On a robot's motor shaft sits a toothed brake ring that must slip at a set torque. Design the piece that carries it. Datum: the end face of the motor bearing's inner ring, heights away from the motor.

- Shaft: 23.98 mm across, ends at 13.8. A flat 0.6 mm deep is centred at 12.3.
- Inner ring: 28.8 mm outside; the fixed outer ring must not be touched.
- Brake ring: steel, oiled, underside at 9, 1.5 thick; its bore is a cone, 15° to the axis, opening upwards from 30.2 mm.
- Below it come a 1 mm shim, a wave spring (31 mm bore, 2.3 high, 295 N) and a nut threaded M30 x 0.75, 2.5 high.
- A sealed bearing, 21 mm outside and 4 high, must end at 18.7. It steadies a 15 mm wire tube that comes up through the hollow shaft and turns on its own. An encoder disc of 21 mm bore lies from 17.2 to 18.7, true to the shaft.
- A fixed plate above 15 has a 36 mm opening.
- Slip torque: 2.1 Nm, steady for years. 12,000 a year.

The slip torque depends on friction, so material comes first. Brass against oiled steel gives 0.08 to 0.12 and doesn't gall, and C360 turns fast.

Cone, thread and shaft bore are cut in one chucking, so they run true to each other. The thread is on a 30 mm shank below the cone; the nut pushes spring, shim and ring up against it. The cone grows from 30 to 30.9 mm.

The foot is necked to 28.4 mm, so it bears on the inner ring only.

In the head, a second chucking cuts a 21 mm seat 2.5 mm deep. The 4 mm bearing therefore stands 1.5 mm proud, and that rim centres the encoder disc. The head is 30.9 mm across, clear of the plate.

Retaining compound holds the 24 mm bore on the shaft: 2.1 Nm over 13.8 mm of length is under 0.2 MPa. An M3 set screw on the flat backs it up.

The part in OpenSCAD (millimetres):

```openscad
// Large brake hub.
// The slip clutch's cone, over a fine thread for its nut. In its head a sealed bearing steadies the wire tube,
// keeps the gear's grease in, and centres the motor's encoder disc.
// z = 0 lies 3 mm below the datum, the end face of the motor bearing's inner ring.

$fn = 96;
eps = 0.01;

K5 = 0.006;

BEARING_TOP = 3;
RING_AT = 12;
CONE_TOP = 13.7;
CONE_ANGLE = 15;
SHANK_FOOT = 5.2;
SHAFT_FLAT = 0.6;
HUB_SCREW_AT = 15.3;
HUB_SCREW_ANGLE = 205;
PLATE_AT = 18;
PLATE = 2;
SPACER = 3;
BOARD_AT = PLATE_AT + PLATE + SPACER;
SHAFT_TOP = 16.8;
TUBE_BEARING = 4;
DISC_HIGH = 1.5;
READ_HEAD = 0.9;
READ_GAP = 0.4;
MOTOR_DISC_AT = BOARD_AT - READ_HEAD - READ_GAP - DISC_HIGH;
TUBE_BEARING_AT = MOTOR_DISC_AT + DISC_HIGH - TUBE_BEARING;

// Round sizes are radii.
bearing = [12.5, 18.5, 7, 14.4];  // bore, outside, width, inner ring's shoulder
disc = [10.5, 13.5, 17.25];  // an encoder disc's bore, the middle between its two tracks, and its rim

journal = bearing[0] - 0.5;
shank = bearing[0] + 2.5;

neck = bearing[3] - 0.2;
head = shank + (CONE_TOP - RING_AT) * tan(CONE_ANGLE);
seat = disc[0] + K5;
lip = SHAFT_TOP + 0.2;
edge = 0.3;  // chamfer at the end faces
shank_edge = 0.5;  // chamfer at the foot of the shank

// Where the brake hub's set screw bears on the shaft's flat; Z points outward.
module hub_screw() {
    rotate([0, 0, HUB_SCREW_ANGLE])
        translate([journal - SHAFT_FLAT, 0, HUB_SCREW_AT])
            rotate([0, 90, 0])
                children();
}

module brake_hub() {
    difference() {
        rotate_extrude()
            polygon([
                [journal, BEARING_TOP + edge],
                [journal + edge, BEARING_TOP],
                [neck, BEARING_TOP],
                [neck, SHANK_FOOT],
                [shank - shank_edge, SHANK_FOOT],
                [shank, SHANK_FOOT + shank_edge],
                [shank, RING_AT],
                [head, CONE_TOP],
                [head, MOTOR_DISC_AT - edge],
                [head - edge, MOTOR_DISC_AT],
                [seat + edge, MOTOR_DISC_AT],
                [seat, MOTOR_DISC_AT - edge],
                [seat, TUBE_BEARING_AT],
                [seat - 0.9, TUBE_BEARING_AT],
                [seat - 0.9, lip],
                [journal, lip]
            ]);
        hub_screw()
            cylinder(r = 1.5, h = 6);
    }
}

brake_hub();
```
